The last link of a robot arm joins a small reducer to whatever tool the user bolts on. Datum: the face on which the link sits, 0.6 mm above the reducer's output, z pointing to the tool.

- Reducer output: 24 mm flange with an 8 mm recess, four M3 threads on a 14 mm circle at 45 degrees, and a 3 mm dowel at 0 degrees on that circle. A 0.6 mm thick flag of 21 mm radius lies under the link and turns with it.
- The reducer's fixed housing is 44 mm across. The wrist begins 28 mm behind the datum.
- Tool side: ISO 9409-1-31.5-4-M5, with a 20 mm recess and a 5 mm pin at 0 degrees. Tools have a centring spigot up to 3 mm long.
- Worst load: a 0.8 kg hand holding 0.8 kg, 2.8 N m of tilt.
- Fingers and dirt must be kept off the turning gap.
- Two a year.

The reducer's screws must go in from the tool's side, yet leave the tool face flat. So the ISO recess is 7 mm deep. The four M3 heads stand on its 4 mm floor, just inside the 20 mm bore, and end 1 mm short of the tool's spigot. As the tool rolls, the tilt at worst bears on two opposite screws alone, and loads each with about 2,800 / (2 x 7) = 200 N, which is little for an M3.

The disc is 50 mm across and 11 mm thick, tapped through for the four M5 tool screws. A skirt runs 25 mm back over the reducer. Its 45.5 mm bore clears the housing by 0.75 mm all round, and 3 mm stay open to the wrist.

It is 6061-T6, anodised black. The ISO face is turned; skirt, holes and the 2.5 mm high pilot, which reaches through the flag, are milled.

CAD program (build123d, mm):

```python
"""Tool flange. ISO 9409-1-31.5-4-M5, with a skirt round the reducer."""

from collections import namedtuple
from build123d import *

PITCH = {2: 0.4, 2.5: 0.45, 3: 0.5, 4: 0.7, 5: 0.8, 6: 1, 8: 1.25}  # ISO 261 coarse
CLEARANCE = {2: 2.4, 2.5: 2.9, 3: 3.4, 4: 4.5, 5: 5.5, 6: 6.6, 8: 9}  # ISO 273 medium
LEAD_IN = 0.4
SLIP = 0.04  # play of a spigot in its seat, off the spigot
SMALL_DOWEL, LARGE_DOWEL, DOWEL_PLAY = (3, 8), (5, 16), 0.03  # ISO 2338: the small bonded and the large pressed into one piece, with this play in the other's reamed hole
UP, DOWN = Location(), Rot(180, 0, 0)
HEAD = (Align.CENTER, Align.CENTER, Align.MAX)


def circle_of(frame, across, count, phase=0):
    """Places on a bolt circle round the frame's z axis."""
    return [frame * Rot(0, 0, phase + 360 * k / count) * Pos(across / 2, 0, 0) for k in range(count)]


Gear = namedtuple("Gear", "name od length ring body race cup circle screw count phase flange out_circle out_screw recess spigot shaft bore ratio home")
GEAR_11 = Gear("size 11", 44, 22, 7, 33, 8, 27, 38, 2.5, 4, 45, 24, 14, 3, 8, 29, 0, 5, 100, 180)
SPIGOT, OUTPUT_PILOT = 2, 2.5  # height of the pilots, and of those that pass a flag
SKIRT_D, SKIRT_BORE, SKIRT = 50, 45.5, 25
FLANGE_THICK, FLANGE_RECESS, FLANGE_CIRCLE, FLANGE_PIN = 11, (20, 7), 31.5, LARGE_DOWEL[0]  # ISO 9409-1-31.5-4-M5
TOOL_TURN = Rot(0, 0, -90)  # brings the reducer's dowel to 0 degrees


def turned(*corners, at=UP, mode=Mode.ADD):
    """Revolves an outline of (diameter, z) corners; a third number chamfers its corner."""
    spots, points = [Vector(c[0] / 2, c[1]) for c in corners], []
    for k, corner in enumerate(corners):
        ways = (spots[k - 1], spots[(k + 1) % len(spots)])
        points += [spots[k] + (way - spots[k]).normalized() * corner[2] for way in ways] if len(corner) > 2 else [spots[k]]
    outline = Plane(at).location * Plane.XZ.location * Face(Wire.make_polygon(points))
    revolve(outline, Axis(at.position, Plane(at).z_dir), mode=mode)


def drilled(places, d, depth):
    """Holes from each place down its z axis."""
    with Locations(*places):
        Cylinder(d / 2, depth, align=HEAD, mode=Mode.SUBTRACT)


def cleared(places, m, grip):
    """Clearance holes through what lies above each tapped face."""
    drilled([p * Pos(0, 0, grip) for p in places], CLEARANCE[m], grip)


def thread_depth(m):
    return round(2 * m + 1.5 * PITCH[m] + 0.2, 1)


def tapped(places, m, through=None, extra=0):
    """Threaded holes: through a wall of that thickness, or blind over a deeper tap drill."""
    drilled(places, m, through or thread_depth(m) + extra)
    if not through:
        drilled(places, round(m - PITCH[m], 2) if m < 8 else 6.8, thread_depth(m) + extra + 2 * PITCH[m])


def reamed(places, dowel, depth):
    """Holes in which a dowel slides."""
    drilled(places, dowel[0] + DOWEL_PLAY, depth)


def pilot(place, d, height=SPIGOT):
    """A spigot for a seat of that diameter."""
    turned((0, 0), (d - SLIP, 0), (d - SLIP, height, LEAD_IN), (0, height), at=place)


def output_ring(g, face):
    return circle_of(face, g.out_circle, g.count, g.phase)


def output_dowel(g, face):
    return face * Pos(0, g.out_circle / 2, 0)


def output_mount(g, face, grip):
    """What a link needs to sit on a reducer's output: pilot, screws and dowel. The face's z points into the link."""
    pilot(face * DOWN, g.recess, OUTPUT_PILOT)
    cleared(output_ring(g, face), g.out_screw, grip)
    reamed([output_dowel(g, face) * DOWN], SMALL_DOWEL, grip)


FLANGE_SCREWS, FLANGE_DOWEL = circle_of(Pos(0, 0, FLANGE_THICK), FLANGE_CIRCLE, 4, 45), Pos(FLANGE_CIRCLE / 2, 0, FLANGE_THICK)

recess, depth = FLANGE_RECESS
with BuildPart() as flange:
    turned((0, 0), (SKIRT_BORE, 0), (SKIRT_BORE, -SKIRT, LEAD_IN), (SKIRT_D, -SKIRT, LEAD_IN), (SKIRT_D, FLANGE_THICK, 1), (recess, FLANGE_THICK, LEAD_IN), (recess, FLANGE_THICK - depth), (0, FLANGE_THICK - depth))
    output_mount(GEAR_11, TOOL_TURN, FLANGE_THICK - depth)
    tapped(FLANGE_SCREWS, 5, FLANGE_THICK)
    drilled([FLANGE_DOWEL], FLANGE_PIN, FLANGE_THICK)

result = flange.part
```
